Two shafts push this finger of an air gripper, and the user's jaw is screwed to it. Datum: inner face, on the centre line, level with the gripper's top; Y across, Z down, mm.
- Its own shafts end in M6 studs, 15 long, at Y -11.3, Z 9 and Y 12.5, Z 26. A hard washer, 10.3 x 1.4, lies under each shoulder, flush with the inner face. Each M6 lock nut is 10 across flats and 6 high, on a 1 mm spring washer, and clamps with 2.9 kN.
- The other finger's 8 mm shafts slide through at Y 11.3, Z 9 and Y -12.5, Z 26.
- Jaw: two M5 screws, 25 apart, at Z 50.
- Load: 54 N along the shafts at Z 79, or 108 N if this finger meets the work alone.
- Room: Z 0 to 65, 65 wide. Knocks, dust.
- 10,000 a year.

The side view is one constant profile, so I extrude it in aluminium 6063-T6 and saw off slices. The step from 13 to 9 mm then costs no milling. Hard anodising protects it.

The upper part is 13 mm thick so that each nut sinks into a 15 mm pocket, 7.5 mm deep, and ends 0.5 mm below the face. The pocket leaves 1.7 mm round the nut's corners for a thin socket. A recess on the inner face centres the washer, which spreads 2.9 kN to 62 MPa.

The pocket's edge reaches 20 mm from the centre line, so a 43 mm width leaves 1.5 mm beside it. Plain 10 mm holes clear the other finger's shafts by 1 mm.

At Z 26 the holes leave about 18 mm of full-depth width. There 108 x 53 = 5.7 N m gives 11 MPa. Below, 9 mm is enough for the jaw's through threads.

The part in build123d (millimetres):

```python
"""Finger. Origin: on the inner face, on the centre line, level with the gripper's top. x points outward and z up, so the brief's Z 9 is z = -9 here."""

from build123d import *

HEIGHT = 58
RACK_Y, RACK_DROP = 11.3, 9
ROD_Y, ROD_DROP = 12.5, 26
EDGE = 0.2  # broken edges
LEAD = 0.3  # lead-in chamfers
M5 = 5
M5_SINK = 5.7
FINGER_W, FINGER_T, FINGER_DROP, FINGER_R = 43, 13, 0.5, 0.5
TIP_T, TIP_L = 9, 19
JAW_PITCH, JAW_FROM_TIP = 25, 8  # ISO metric M5 for the user's jaws
PASS_D = 10  # clears the free end of the other finger's shaft
NUT_POCKET_D = 15
NUT_POCKET_DEPTH, STUD_HOLE_D = 7.5, 6.2
WASHER_RECESS_D = 10.5
WASHER_T = 1.4
STUD_HOLES = [(FINGER_T, -RACK_Y, -RACK_DROP), (FINGER_T, ROD_Y, -ROD_DROP)]
PASS_HOLES = [(FINGER_T, RACK_Y, -RACK_DROP), (FINGER_T, -ROD_Y, -ROD_DROP)]
JAW_THREADS = [(TIP_T, i * JAW_PITCH / 2, JAW_FROM_TIP - HEIGHT) for i in (-1, 1)]


def half_section(steps, axis=Axis.Z):
    """The sketch to revolve about an axis, through corners given as (diameter, place along the axis)."""
    with BuildSketch(Plane.XZ) as section:
        Polygon(*[(d / 2, at) for d, at in steps], align=None)
    return Plane(axis.position, z_dir=axis.direction).location * section.sketch


def mouth(d, edge, at=0):
    """The chamfered mouth of a hole that runs in from the place given."""
    return [(0, at), (d + 2 * edge, at), (d, at + edge)]


def through_hole(d, edge, length):
    return [*mouth(d, edge), (d, length - edge), (d + 2 * edge, length), (0, length)]


def finger_section():
    """The finger's extruded profile, outward and up."""
    with BuildSketch() as section:
        Polygon((0, -HEIGHT), (TIP_T, -HEIGHT), (TIP_T, TIP_L - HEIGHT), (FINGER_T, TIP_L - HEIGHT), (FINGER_T, -FINGER_DROP), (0, -FINGER_DROP), align=None)
        fillet(section.vertices(), FINGER_R)
    return section.sketch


stud_hole = [
    *mouth(NUT_POCKET_D, EDGE), (NUT_POCKET_D, NUT_POCKET_DEPTH), (STUD_HOLE_D, NUT_POCKET_DEPTH),
    (STUD_HOLE_D, FINGER_T - WASHER_T - LEAD), (STUD_HOLE_D + 2 * LEAD, FINGER_T - WASHER_T), (WASHER_RECESS_D, FINGER_T - WASHER_T),
    (WASHER_RECESS_D, FINGER_T - EDGE), (WASHER_RECESS_D + 2 * EDGE, FINGER_T), (0, FINGER_T)]
holes = [(stud_hole, STUD_HOLES), (through_hole(PASS_D, EDGE, FINGER_T), PASS_HOLES), (through_hole(M5, (M5_SINK - M5) / 2, TIP_T), JAW_THREADS)]
with BuildPart() as finger:
    extrude(Plane.XZ * finger_section(), FINGER_W / 2, both=True)
    chamfer(finger.faces().filter_by(Axis.Y).edges(), EDGE)
    for steps, places in holes:
        for place in places:
            axis = Axis(place, (-1, 0, 0))
            revolve(half_section(steps, axis), axis, mode=Mode.SUBTRACT)

result = finger.part
```
